One of these goes on each end of a servo motor's stator, to keep the winding off the steel and in its place. Measure from the stack's end face, on the axis.

The stack has an 80 mm outside, a 46 mm bore and twelve teeth 6 mm wide. Its slots run from 25 to 35.8 mm out along their centre lines, with 2.6 mm mouths and 0.6 mm corners. A folded liner lines each slot and must run on through your part.

The coils lie on the teeth from 25.8 to 34.6 mm radius. Over the tooth's end they build up 2.3 mm at the inner end and 4.7 mm at the outer. A needle lays the wire through the slot mouths. The rotor turns at 22.5 mm radius. The stator later slides into a hot 80 mm bore, which narrows to 79 mm behind the stack.

The winding runs from a 310 V bus, and we want 2.5 mm of creepage to the steel. Quantity: 6,000 a year.

The creepage sets the base: 2.5 mm thick, with the stack's own slot outline, so the liners pass straight through and the needle's lane stays open.

It is moulded in flame-retardant PBT with 30% glass, which is stiff enough for thin guards and suits 6,000 pieces a year. One shape serves both ends of the stack.

Two guards hold the wire. Outside the slots a ring 1.4 mm thick rises to 8.5 mm, which is 1.3 mm above the coil's highest point at 2.5 + 4.7 = 7.2 mm. At each tooth's tip a tab 5.6 mm wide rises to 7 mm and keeps the turns out of the bore. Ring and tabs taper, so they leave the mould.

The outside is 77 mm, 1.5 mm clear of the hot housing in front of the stack and 1 mm behind it. The bore is 46.6 mm, which sets the plastic 0.3 mm behind the steel and 0.8 mm from the rotor.

The part in CadQuery (millimetres):

```python
"""Small end insulator."""

import math
import cadquery as cq

SLOTS = 12
SLOT_R = 0.6
LINER = 0.25
WEDGE = 0.5
INSULATOR = 2.5
GUARD_T = 1.4
HALF_SLOT = math.radians(180 / SLOTS)

stator_d = 80
stator_bore = 46
tooth = 6
slot_in = 25
slot_out = 35.8
guard = 8.5
mouth = 2.6  # the winding needle's lane


def flank(x):
    """Half the width of a slot at x from the axis."""
    return x * math.tan(HALF_SLOT) - tooth / 2 / math.cos(HALF_SLOT)


def slot_outline():
    side = [(stator_bore / 2 - 1.5, mouth / 2), (slot_in, mouth / 2), (slot_in, flank(slot_in)), (slot_out, flank(slot_out))]
    return [(x, -y) for x, y in side] + side[::-1]


def stator_face(outside, bore, thickness):
    body = cq.Workplane("XY").circle(outside / 2).circle(bore / 2).extrude(thickness)
    slot = (
        cq.Workplane("XY")
        .polyline(slot_outline()).close()
        .extrude(thickness)
        .edges("|Z").filter(lambda e: abs(e.Center().y) < mouth / 2 + 0.1).fillet(0.3)
        .edges("|Z").filter(lambda e: abs(e.Center().y) > flank(slot_in) - 0.1).fillet(SLOT_R)
    )
    for i in range(SLOTS):
        body = body.cut(slot.rotate((0, 0, 0), (0, 0, 1), (i + 0.5) * 360 / SLOTS))
    return body


def coil_span():
    """Where a coil begins and ends along its tooth."""
    c, s = math.cos(HALF_SLOT), math.sin(HALF_SLOT)
    return (slot_in + LINER + WEDGE - (tooth / 2 + LINER) * s) / c + 0.05, (slot_out - LINER) * c + mouth / 2 * s - 0.05


insulator = stator_face(stator_d - 3, stator_bore + 0.6, INSULATOR)

rim = slot_out + 1.2
rim_guard = (
    cq.Workplane("XZ")
    .polyline([(rim, INSULATOR), (rim + GUARD_T, INSULATOR), (rim + GUARD_T - 0.12, guard), (rim + 0.12, guard)])
    .close()
    .revolve(360, (0, 0, 0), (0, 1, 0))
)

# a guard on each tooth's tip keeps the coil out of the bore
tip_guards = (
    cq.Workplane("XY", origin=(0, 0, INSULATOR))
    .polarArray(coil_span()[0] - GUARD_T / 2, 0, 360, SLOTS)
    .rect(GUARD_T, tooth - 0.4)
    .extrude(guard - 4, taper=1)
)

result = insulator.union(rim_guard).union(tip_guards)
```
